The forearm of a picking robot needs its middle piece. At each end sits an aluminium ring with a spigot 69.8 mm across and 25 mm long, behind a shoulder 77 mm across; the two shoulders face each other 246.5 mm apart. Joint leads run through the inside, and hook-and-loop straps hold an air tube and two cables to the outside. With the arm stretched out and 5 kg at the flange, the end near the elbow carries 35 N m of bending. Every gram here loads the shoulder. It works outdoors in dust and plant sap. Five a year are enough.

The load is bending in any direction, the leads want a hollow middle and the straps want a smooth outside, so this is a round tube. Drawn 6061-T6 needs no work outside, but its bore can stray by a few tenths of a millimetre, and a spigot may then not enter. So the tube is sawn a little long, and in the lathe its ends are faced to 246.5 mm and bored to 70 mm, 26 mm deep. Where the bore comes a little wider than that, a gap-filling epoxy makes up the difference.

The bore is 70 mm, which leaves 0.1 mm all round the spigots for adhesive. With a 3 mm wall the outside is 76 mm, half a millimetre inside the shoulders, so no edge stands out.

Stress is no issue: 35,000 N mm x 38 / 459,000 mm⁴ ≈ 3 MPa. Stiffness is ample too. The tube's far end turns by at most 35,000 x 246.5 / (69,000 x 459,000) ≈ 0.0003 rad. It weighs 688 mm² x 246.5 mm x 2.7 g/cm³ ≈ 0.46 kg. The square faced ends set the distance between the shoulders. Anodising resists the sap.

The model, in CadQuery:

```python
"""Small link tube."""

import cadquery as cq

FOREARM = 392.2
ELBOW_PORT = 80

port = 53.7
link_d, link_wall, cone = 76, 3, 6
link_l = FOREARM - ELBOW_PORT - port - 2 * cone

result = (
    cq.Workplane("XY")
    .circle(link_d / 2)
    .circle(link_d / 2 - link_wall)
    .extrude(link_l)
)
```
